This rod lets the grip of a wrist exerciser slide to suit the hand. It is fixed at one end in a steel yoke, a bar 16 x 5 mm that holds the grip, and runs through a sleeve on the machine's arm.

Measured along the sleeve from the face of its bush, whose flange stands 1 mm out on the grip's side: the 10 mm PTFE-lined bush comes first, a 3 x 3 x 12 key lies at 9.1 to 21.1 mm, and the sleeve ends at 24 mm. The key stays in the sleeve, and a hand knob presses it inward to lock the slide. The key's inner face may lie 3 mm from the axis.

Travel is 40 mm. At one end the yoke meets the bush; at the other a washer, held by an M3 x 8 countersunk screw in the rod's end, meets the sleeve. The yoke must sit square to the key and stay so for good.

The grip's centre is 51 mm from the yoke's face, on the side away from the sleeve. It takes 100 N down or 128 N sideways. Sweat and disinfectant reach it. 150 a year.

Travel and sleeve, with the bush's flange, add up to the length: 40 + 24 = 64 mm from the yoke's face to the end. I turn it from 304, which resists sweat and disinfectant and also welds to the yoke.

It is 9.95 mm across for the bush. With the washer against the sleeve, the grip is 91 mm from the bush's face, so 128 N bends the rod with 11.6 N m. With the slot on the loaded side that is about 150 MPa, still below the steel's yield.

The slot is 3.04 mm wide with its floor 3 mm from the axis. It runs out at the free end, so the rod slides in over the key. Its full width starts 9 mm from the yoke, because the key lies 9.1 mm behind the bush's face, and the yoke comes right up to that face.

The yoke's end is a tenon with two flats 8 mm apart. The flats line the yoke up with the slot before welding, and their shoulders set its depth. The tenon stands 1.5 mm proud, chamfered. The free end is tapped M3, 8 mm deep.

The part in CadQuery (millimetres):

```python
"""Rod. The flats of its tenon set the yoke in line with the slot, and their shoulders set its depth."""

import cadquery as cq

EDGE = 0.4  # lead-in of bores and shaft ends
BAR_T = 5
UPRIGHT_R = 145
COLLAR_L = 8
BOSS_L = 9
COLLAR_R = UPRIGHT_R + BOSS_L
ROD_D, ROD_PLAY = 10, 0.05
ROD_TENON_AF = 8
END_SCREW = 3
END_TAP = 8
ROD_HEAD = 1.5
ROD_KEY = 3
SLOT_W, SLOT_FLOOR, SLOT_L = ROD_KEY + 0.04, 3, 55
YOKE_BACK_R = 95.5
ROD_R0, ROD_R1 = YOKE_BACK_R + BAR_T / 2, COLLAR_R + COLLAR_L

ROD_L, ROD_RUN_R = ROD_R1 - ROD_R0, (ROD_D - ROD_PLAY) / 2
TENON_L = BAR_T + ROD_HEAD

rod = (
    cq.Workplane("XY", origin=(0, 0, -TENON_L))
    .circle(ROD_RUN_R)
    .extrude(TENON_L + ROD_L)
    .faces("<Z")
    .chamfer(ROD_HEAD)
    .faces(">Z")
    .chamfer(EDGE)
    .faces(">Z")
    .workplane()
    .hole(END_SCREW, END_TAP)
    .faces(">Z")
    .workplane()
    .hole(2.5, END_TAP + 3)
)

flats = (
    cq.Workplane("XY")
    .rarray(1, ROD_TENON_AF + ROD_D, 1, 2)
    .rect(ROD_D, ROD_D)
    .extrude(-TENON_L)
)

slot = (
    cq.Workplane("YZ", origin=(SLOT_FLOOR, 0, 0))
    .center(0, ROD_L - SLOT_L / 2)
    .slot2D(SLOT_L + SLOT_W, SLOT_W, 90)
    .extrude(ROD_D / 2)
)

result = rod.cut(flats).cut(slot)
```
